We need the body that joins a robot's steered wheel to its vertical slide. Datum: steering axis; z = 0 at the underside; u toward the slide, v across.

- Steering spindle: 6005 bearings at z 4–16 and 58–70, under a cap with M4 screws at radius 28 (80°, 180°, 280°).
- Servo, 42 diameter, at u 51: flange at z 15, 35 pilot 2 deep, M5 screws at v ±26. Its pinion, 28.5 across, carries a 6003 bearing at z 2.5–12.5; all drop in from above.
- Two 16 rods at u 132, v ±30, in flanged bushes 18 × 12 whose flanges lie at z 0 and 95.
- Springs, 26 diameter, at u 139: seats at z 58 from above, 43 from below.
- The wheel's cover sweeps radius 78–97 up to z 31; leave 25 over and outside it.
- At radius 31: 6 mm stop pins at ±30°, M5 × 0.5 switches at ±53°.

Worst load: 750 N, horizontal, at z −291. 200 a year.

Bearings, servo and rods must stay in line under a knock, so one block holds them all. I mill it from 6061-T6: most bores from above in one set-up, the groove for the wheel's cover, the lower spring's pocket and the foot's holes from below. It is anodised, with the seats masked.

The plan follows tangents round a 32 radius tower and the bosses for rods and springs. The tower is 70 high; the rod end rises to 95, which sets the bushes 84 apart.

The groove for the wheel's cover runs from radius 76 to 122 and is 56 deep. It leaves a bridge 14 thick and about 77 wide, the weakest place: 750 × 354 = 266 N m over 2,515 mm³ gives about 105 MPa, where 6061-T6 yields near 270.

One 35 bore takes both servo pilot and pinion bearing. The 2 mm lip below it has a 31 opening, so the pinion passes. The spring pockets are 27.5 wide, with 15 of metal between their floors.

The model, in CadQuery:

```python
"""Steering housing. Carries the bearings of spindle and pinion and the servo, bridges the pod's rim, and slides on two guide rods between its springs."""

import math
import cadquery as cq

LEAD = 0.5
M4_PITCH = 0.7
DRILL_TIP = 0.3  # height of a blind hole's tip, per diameter


def polar(r, angles):
    return [(r * math.cos(math.radians(a)), r * math.sin(math.radians(a))) for a in angles]


STEER_MODULE = 1.5
STEER_TEETH = 51
STEER_PINION_TEETH = 17
STEER_CENTRES = STEER_MODULE * (STEER_TEETH + STEER_PINION_TEETH) / 2
HOUSING_Z, HOUSING_H, TOWER_R, FLOOR_T, SERVO_FLOOR = 291, 70, 32, 4, 15
B6005 = (25, 32, 47, 12)
B6003 = (17, 22.8, 35, 10)
TOWER_MOUTH = 41
CAP_R = 28
POD_SWEEP, FINGER = 97, 25  # the radius that a pod's corners sweep, and the gap of ISO 13854 that the frame keeps from it
POD_WAY = (76, POD_SWEEP + FINGER, 56)  # the pod's rim turns in this groove, a finger's gap under its roof: inner and outer radius, depth
SERVO_PILOT = B6003[2]
SERVO_POCKET = 45
SERVO_EAR_V = 26
SERVO_EAR_W = 12
PINION_MOUTH, PINION_LIP = 31, 2  # the pinion passes through this lip; its bearing floats, clear of the lip and of the servo's pilot
STOP_R = 31
PIN_D = 6
PIN_IN = 11
LIMIT_TAP = 12
STOP_PINS = polar(STOP_R, (30, -30))
LIMITS = polar(STOP_R, (53, -53))
CAP_SCREWS = polar(CAP_R, (80, 180, 280))
SERVO_SCREWS = [(STEER_CENTRES, s * SERVO_EAR_V) for s in (1, -1)]
GUIDE_U = 132
GUIDE_V = 30
GUIDE_BOSS_R = 13
GUIDE_H = 95
GUIDE_STEP = 118
GUIDES, GUIDE_TOP = [(GUIDE_U, GUIDE_V), (GUIDE_U, -GUIDE_V)], HOUSING_Z + GUIDE_H
BUSH_D = 18
SPRING_L = 54
REBOUND_L = 63
SPRING_U = 139
SPRING_POCKET = 27.5
SPRING_BOSS_R = 17
PLATE_Z = 265
PLATE_T = 6
PLATE_TOP = PLATE_Z + PLATE_T
DECK_Z = 403
SPRING_Z, REBOUND_Z = DECK_Z - SPRING_L, PLATE_TOP + REBOUND_L  # the floors of the housing's two pockets


def turn(outside, places=((0, 0),), tip=0):
    """Revolves (diameter, height) points about Z into a solid piece at each place; tip is the rise of a conical end."""
    points = [(0, outside[0][1])] + [(d / 2, z) for d, z in outside] + [(0, outside[-1][1] + tip)]
    piece = cq.Workplane("XZ").polyline(points).close().revolve(360, (0, 0, 0), (0, 1, 0)).val()
    return cq.Workplane("XY").newObject([piece.moved(cq.Location(cq.Vector(x, y, 0))) for x, y in places])


def housing_outline():
    """Tangents round the bearing tower, the two guide bosses and the springs' boss."""
    circles = [((0, 0), TOWER_R), (GUIDES[1], GUIDE_BOSS_R), ((SPRING_U, 0), SPRING_BOSS_R), (GUIDES[0], GUIDE_BOSS_R)]
    sides = []
    for ((ax, ay), r), ((bx, by), s) in zip(circles, circles[1:] + circles[:1]):
        length = math.hypot(bx - ax, by - ay)
        normal = math.atan2(by - ay, bx - ax) - math.acos((r - s) / length)
        u, v = math.cos(normal), math.sin(normal)
        sides.append(((ax + r * u, ay + r * v), (bx + s * u, by + s * v)))
    outline = cq.Workplane("XY").moveTo(*sides[0][0])
    for (_, end), (following, _) in zip(sides, sides[1:] + sides[:1]):
        outline = outline.lineTo(*end).tangentArcPoint(following, relative=False)
    return outline.close()


servo_way = turn(
    [
        (PINION_MOUTH, 0),
        (PINION_MOUTH, PINION_LIP),
        (SERVO_PILOT, PINION_LIP),
        (SERVO_PILOT, SERVO_FLOOR - LEAD),
        (SERVO_PILOT + 2 * LEAD, SERVO_FLOOR),
        (SERVO_POCKET, SERVO_FLOOR),
        (SERVO_POCKET, HOUSING_H),
    ],
    [(STEER_CENTRES, 0)],
)
servo_ears = (
    cq.Workplane("XY", origin=(STEER_CENTRES, 0, SERVO_FLOOR))
    .slot2D(2 * SERVO_EAR_V + SERVO_EAR_W + 1, SERVO_EAR_W + 1, 90)
    .extrude(HOUSING_H - SERVO_FLOOR)
)
tower_step = cq.Workplane("XY", origin=(-TOWER_R - 1, -60, HOUSING_H)).box(
    GUIDE_STEP + TOWER_R + 1, 120, GUIDE_H - HOUSING_H, centered=False
)
tower_bore = turn(
    [
        (TOWER_MOUTH, 0),
        (TOWER_MOUTH, FLOOR_T),
        (B6005[2], FLOOR_T),
        (B6005[2], HOUSING_H - LEAD),
        (B6005[2] + 2 * LEAD, HOUSING_H),
    ]
)
pod_way = cq.Workplane("XY").circle(POD_WAY[1]).circle(POD_WAY[0]).extrude(POD_WAY[2])

housing = (
    housing_outline()
    .extrude(GUIDE_H)
    .cut(tower_step)
    .cut(tower_bore)
    .cut(servo_way)
    .cut(servo_ears)
    .cut(pod_way)
)

# spring pockets, from above and from below
spring_floor = GUIDE_H - (GUIDE_TOP - SPRING_Z)
housing = housing.cut(
    turn(
        [(SPRING_POCKET + 2 * LEAD, GUIDE_H), (SPRING_POCKET, GUIDE_H - LEAD), (SPRING_POCKET, spring_floor)],
        [(SPRING_U, 0)],
    )
).cut(
    turn(
        [(SPRING_POCKET + 2 * LEAD, 0), (SPRING_POCKET, LEAD), (SPRING_POCKET, REBOUND_Z - HOUSING_Z)],
        [(SPRING_U, 0)],
    )
)

# guide bores
housing = housing.cut(
    turn(
        [(BUSH_D + 2 * LEAD, 0), (BUSH_D, LEAD), (BUSH_D, GUIDE_H - LEAD), (BUSH_D + 2 * LEAD, GUIDE_H)],
        GUIDES,
    )
)

# holes from the top; a thread is drawn at its major diameter
cap_core = 4 - M4_PITCH
housing = housing.cut(
    turn(
        [(4, HOUSING_H), (4, HOUSING_H - 10), (cap_core, HOUSING_H - 10), (cap_core, HOUSING_H - 14)],
        CAP_SCREWS,
        tip=-DRILL_TIP * cap_core,
    )
).cut(turn([(6, HOUSING_H), (6, LIMIT_TAP)], LIMITS, tip=-DRILL_TIP * 6))

# holes from the foot
housing = (
    housing.cut(turn([(5, 0), (5, SERVO_FLOOR)], SERVO_SCREWS))
    .cut(turn([(5, 0), (5, LIMIT_TAP)], LIMITS))
    .cut(
        turn(
            [(PIN_D + 2 * LEAD, 0), (PIN_D, LEAD), (PIN_D, PIN_IN + 3)],
            STOP_PINS,
            tip=DRILL_TIP * PIN_D,
        )
    )
)

result = housing
```
